Please design the handle of a quarter-turn water valve. It must show at a glance whether the valve is open, and it stops the travel. Heights are in mm above the pipe's axis.

The 6.3 stem has two flats 4.5 apart from 15.5 to 18.5, facing along the pipe when open, and an M2.5 thread in its top for a 6 long socket-head screw (head 4.5 across). Round it stands a neck, 11 across, top at 15.5. Its rim is notched down to 13.2, 67.5° to each side of the outlet direction. Travel is 90°, clockwise to shut. The housing's top is at 10.4; a nut 27.3 across corners can come within 11.7 of the stem's axis on the inlet side.

Reach at most 25 from the stem and 35 high. People lean on it with 2.5 N m; a downward push must not reach the stem's lower end, which has 0.4 of room. Damp cupboards, in view, 300,000 a year.

A blade along the pipe shows the open state. It reaches 21.3 mm from the stem and is 4.4 mm thick at its foot. Blade, hollow skirt, stop and screw well in one piece mean die casting at this volume, so I use zinc, tumbled and chromed.

The die parts at the skirt's shoulder and steps up under the blade. Outer faces have at least 1° of draft and the skirt's core 3°. The well, 5.5 mm wide at the top, sinks the screw out of the way and keeps the hub from being a thick lump.

Inside the skirt a 45° lug runs in the 135° notch, which leaves 90°. Leaning on the blade loads lug and neck with about 560 N over 4.2 mm², 135 MPa, and keeps the torque out of the stem. The lug clears the notch's floor by 0.3 mm. The boss round the socket lands on the neck after 0.2 mm, so a push down stops there. The socket has 0.1 mm of play a side.

The model, in FreeCAD:

```python
"""Lever."""

import FreeCAD as App
import Part
from FreeCAD import Vector
from math import atan2, cos, pi, radians, sin, sqrt, tan

EDGE = 0.3  # broken edges
STEM_D, STEM_TOP, STEM_FLATS = 6.3, 18.5, 4.5  # the valve's stem, which the socket fits
SKIRT_D, SKIRT_Z, SKIRT_TOP, SKIRT_R = 18.3, 11.8, 18.7, 1.2
HUB_BASE_D, HUB_WAIST_D, HUB_WAIST_Z, HUB_TOP_D, LEVER_TOP = 14.4, 10.8, 26, 10.4, 29.8
BLADE_REACH, BLADE_TAIL, BLADE_T, BLADE_R = 21.3, 7.4, 4.4, 1.2
WELL_D, TOP_R, WAIST_R, BLEND_R = 5.5, 0.7, 2.5, 0.4
DRAFT, SKIRT_DRAFT = 2, 1
WELL_Z, SCREW_HOLE = 20.5, 2.9
SKIRT_BORE, CEILING_Z, BOSS_D, BOSS_Z, CORE_DRAFT = 15, 17, 9.6, 15.7, 3  # pushed down, the boss meets the neck before the stem's lower end runs out of room
LUG_BORE, LUG_Z, LUG_ANGLE = 6.8, 13.5, 45  # runs in the neck's notch
SOCKET_PLAY, FIT_DRAFT = 0.1, 1  # on each side of the stem; draft of socket and lug
TRAVEL = 90


def slope(angle):
    return tan(radians(angle))


PARTING_Z = SKIRT_TOP - SKIRT_R
NOTCH = TRAVEL + LUG_ANGLE


def turned(points):
    """A half section through (radius, place) points, revolved about the stem's axis."""
    corners = [Vector(r, 0, z) for r, z in points]
    face = Part.Face(Part.makePolygon(corners + corners[:1]))
    return face.revolve(Vector(0, 0, 0), Vector(0, 0, 1), 360)


def rims(shape, *radii):
    """The circular edges of a shape that have one of the radii."""
    return [
        edge for edge in shape.Edges
        if isinstance(edge.Curve, Part.Circle) and any(abs(edge.Curve.Radius - r) < 0.01 for r in radii)
    ]


def wedge(start, end):
    """The corners of a wedge about the stem between two angles, as long as the skirt is wide."""
    return [(0, 0), *[(SKIRT_D * cos(radians(a)), SKIRT_D * sin(radians(a))) for a in (start, (start + end) / 2, end)]]


def blade_section(z):
    """The blade's outline at a height; the draft narrows it about fixed corner centres."""
    spread = SKIRT_R * slope(DRAFT)
    radius = BLADE_R - (z - PARTING_Z) * slope(DRAFT)
    front = BLADE_REACH + spread - BLADE_R
    back = -(BLADE_TAIL + spread - BLADE_R)
    side = BLADE_T / 2 + spread - BLADE_R
    arcs = [
        Part.makeCircle(radius, Vector(x, y, z), Vector(0, 0, 1), angle, angle + 90)
        for x, y, angle in ((front, side, 0), (back, side, 90), (back, -side, 180), (front, -side, 270))
    ]
    edges = []
    for arc, following in zip(arcs, arcs[1:] + arcs[:1]):
        edges.append(arc)
        edges.append(Part.makeLine(arc.valueAt(arc.LastParameter), following.valueAt(following.FirstParameter)))
    return Part.Wire(edges)


def lever_crown():
    """The lever above its parting plane: hub, blade, the skirt's shoulder and the cored well for the screw."""
    flare = SKIRT_R * (HUB_BASE_D - HUB_WAIST_D) / 2 / (HUB_WAIST_Z - SKIRT_TOP)
    floor = WELL_D / 2 - (LEVER_TOP - WELL_Z) * slope(DRAFT)
    hole = SCREW_HOLE / 2 + (WELL_Z - STEM_TOP) * slope(DRAFT)

    hub = turned([(0, PARTING_Z), (HUB_BASE_D / 2 + flare, PARTING_Z), (HUB_WAIST_D / 2, HUB_WAIST_Z),
                  (HUB_TOP_D / 2, LEVER_TOP), (0, LEVER_TOP)])
    hub = hub.makeFillet(WAIST_R, rims(hub, HUB_WAIST_D / 2))
    blade = Part.makeLoft([blade_section(PARTING_Z), blade_section(LEVER_TOP)], True, True)

    def in_corner(edge):
        """Whether an edge climbs along the hub's surface, where the blade leaves it."""
        middle = Part.Vertex(edge.discretize(3)[1])
        return edge.BoundBox.ZLength > 0.1 and hub.distToShape(middle)[0] < 0.01

    crown = hub.fuse(blade).removeSplitter()
    crown = crown.makeFillet(BLEND_R, [edge for edge in crown.Edges if in_corner(edge)])
    top = max(crown.Faces, key=lambda face: face.CenterOfMass.z)
    crown = crown.makeFillet(TOP_R, top.Edges)

    # the shoulder's blend runs from its flat up to the hub's flank
    flank = atan2(flare, SKIRT_R)
    half = (pi / 2 + flank) / 2
    reach = BLEND_R / tan(half)
    gap = BLEND_R / sin(half) - BLEND_R
    blend_top = Vector(HUB_BASE_D / 2 - reach * sin(flank), 0, SKIRT_TOP + reach * cos(flank))
    blend_middle = Vector(HUB_BASE_D / 2 + gap * cos(half), 0, SKIRT_TOP + gap * sin(half))
    blend_foot = Vector(HUB_BASE_D / 2 + reach, 0, SKIRT_TOP)
    round_top = Vector(SKIRT_D / 2 - SKIRT_R, 0, SKIRT_TOP)
    round_middle = Vector(SKIRT_D / 2 - SKIRT_R + SKIRT_R / sqrt(2), 0, PARTING_Z + SKIRT_R / sqrt(2))
    round_foot = Vector(SKIRT_D / 2, 0, PARTING_Z)
    outline = Part.Wire([
        Part.Arc(round_top, round_middle, round_foot).toShape(),
        Part.makeLine(round_foot, Vector(0, 0, PARTING_Z)),
        Part.makeLine(Vector(0, 0, PARTING_Z), Vector(0, 0, blend_top.z)),
        Part.makeLine(Vector(0, 0, blend_top.z), blend_top),
        Part.Arc(blend_top, blend_middle, blend_foot).toShape(),
        Part.makeLine(blend_foot, round_top),
    ])
    shoulder = Part.Face(outline).revolve(Vector(0, 0, 0), Vector(0, 0, 1), 360)

    well = turned([(0, LEVER_TOP), (WELL_D / 2, LEVER_TOP), (floor, WELL_Z), (hole, WELL_Z),
                   (SCREW_HOLE / 2, STEM_TOP), (0, STEM_TOP)])
    crown = crown.fuse(shoulder).removeSplitter().cut(well)
    return crown.makeFillet(EDGE, rims(crown, WELL_D / 2))


foot = SKIRT_D / 2 - (PARTING_Z - SKIRT_Z) * slope(SKIRT_DRAFT)
lean = slope(CORE_DRAFT)

# the blade's underside is level with the skirt's top; the crevice over the shoulder's round is filled
surround = turned([(foot, SKIRT_Z), (2 * BLADE_REACH, SKIRT_Z), (2 * BLADE_REACH, SKIRT_TOP),
                   (SKIRT_D / 2 + SKIRT_R * slope(SKIRT_DRAFT), SKIRT_TOP)])

# hollow skirt and boss, with stock outside that the surround takes off
wall_top = SKIRT_BORE / 2 - (CEILING_Z - SKIRT_Z) * lean
boss_top = BOSS_D / 2 + (CEILING_Z - BOSS_Z) * lean
stock = SKIRT_D / 2 + SKIRT_R
skirt = turned([(0, PARTING_Z), (stock, PARTING_Z), (stock, SKIRT_Z), (SKIRT_BORE / 2, SKIRT_Z),
                (wall_top, CEILING_Z), (boss_top, CEILING_Z), (BOSS_D / 2, BOSS_Z), (0, BOSS_Z)])
skirt = skirt.makeFillet(BLEND_R, rims(skirt, SKIRT_BORE / 2, wall_top, boss_top))
lever = lever_crown().fuse(skirt).removeSplitter().cut(surround)
lever = lever.makeFillet(BLEND_R, rims(lever, foot))

# stop lug, at the open end of the notch
lug_draft = (CEILING_Z - LUG_Z) * slope(FIT_DRAFT)
lug_rim = (SKIRT_D + SKIRT_BORE) / 4
lug_middle = radians((NOTCH - LUG_ANGLE) / 2)
lug_shift = lug_draft / sin(radians(LUG_ANGLE / 2))  # drafts both flanks alike
corners = [Vector(x, y, CEILING_Z) for x, y in wedge(NOTCH / 2 - LUG_ANGLE, NOTCH / 2)]
lug = turned([(LUG_BORE / 2, CEILING_Z), (lug_rim, CEILING_Z), (lug_rim - lug_draft, LUG_Z),
              (LUG_BORE / 2 + lug_draft, LUG_Z)]).common(
    Part.Face(Part.makePolygon(corners + corners[:1])).extrude(
        Vector(lug_shift * cos(lug_middle), lug_shift * sin(lug_middle), LUG_Z - CEILING_Z)
    )
)
lever = lever.fuse(lug).removeSplitter()

# socket for the stem's flats
socket_draft = (STEM_TOP - BOSS_Z) * slope(FIT_DRAFT)
socket_r = STEM_D / 2 + SOCKET_PLAY
socket_flat = STEM_FLATS / 2 + SOCKET_PLAY
corners = [
    Vector(x, -SKIRT_D / 2, z)
    for x, z in [(-socket_flat - socket_draft, BOSS_Z), (socket_flat + socket_draft, BOSS_Z),
                 (socket_flat, STEM_TOP), (-socket_flat, STEM_TOP)]
]
socket = turned([(0, BOSS_Z), (socket_r + socket_draft, BOSS_Z), (socket_r, STEM_TOP), (0, STEM_TOP)]).common(
    Part.Face(Part.makePolygon(corners + corners[:1])).extrude(Vector(0, SKIRT_D, 0))
)

result = lever.cut(socket).removeSplitter()
Part.show(result)
```
